A rover's solar wing is a thin panel with two aluminium skins, each 920 x 680 x 0.2 mm, and this piece keeps them apart. With cells the panel weighs about 1.4 kg and rests on two ribs, one at each short edge, which reach 360 mm out, so it spans 920 mm and should sag no more than a few millimetres. The skins' two outer corners are rounded to 4 mm. From the middle of the long inner edge, a cable bush 5 mm across passes through 184 mm along and 24 mm in. An edge trim, chosen to suit the panel, closes the other three edges. Make 4 a year.

Two skins of 0.2 mm can do nothing alone, but held apart they work as flanges. I use a 5 mm foam sheet, bonded to both.

With the skins' middles 5.2 mm apart, the panel's second moment of area is 2 x 680 x 0.2 x 2.6² = 1,839 mm⁴. Under 14 N spread over 920 mm it sags 5 x 14 x 920³ / (384 x 70,000 x 1,839) = 1.1 mm between the ribs, plus a little for shear in the foam. The outer part overhangs the ribs and sags more, which is to be tested.

The outline follows the skins exactly, with the same 4 mm corners, so the trim can clasp a flush edge. The sheet is cut flat in one piece, because a joint would show through skins this thin. It is cut with a knife and a 5 mm punch, not by laser: PVC foam, a common core, gives off hydrogen chloride under the beam, and polystyrene foam can catch fire. A 5 mm hole takes the cable's bush.

CAD program (build123d, mm):

```python
"""Wing core."""

from build123d import *

BOX_L = 920
WING_W = 680
SKIN_T = 0.2
CORE_T = 5
COLUMNS = 10
WING_T = 2 * SKIN_T + CORE_T
WING_CORNER = 4
WING_LEAD, WING_BUSH = (2 * BOX_L / COLUMNS, -24), (4, 5, WING_T)
UNDER = (Align.CENTER, Align.CENTER, Align.MAX)


def on_face(points, z, down=False):
    """Places on a face at height z that looks up, or down."""
    return [Location((x, y, z), (180 * down, 0, 0)) for x, y in points]


def drill(places, d, depth):
    with Locations(*places):
        Cylinder(d / 2, depth, align=UNDER, mode=Mode.SUBTRACT)


def wing_outline(grow=0):
    """The root edge lies on the x axis and the wing reaches toward -y."""
    with BuildSketch() as outline:
        Rectangle(BOX_L + 2 * grow, WING_W + grow, align=(Align.CENTER, Align.MAX))
        fillet(outline.vertices().group_by(Axis.Y)[0], WING_CORNER + grow)
    return outline.sketch


with BuildPart() as core:
    extrude(wing_outline(), amount=CORE_T)
    drill(on_face([WING_LEAD], CORE_T), WING_BUSH[1], CORE_T)

result = core.part
```
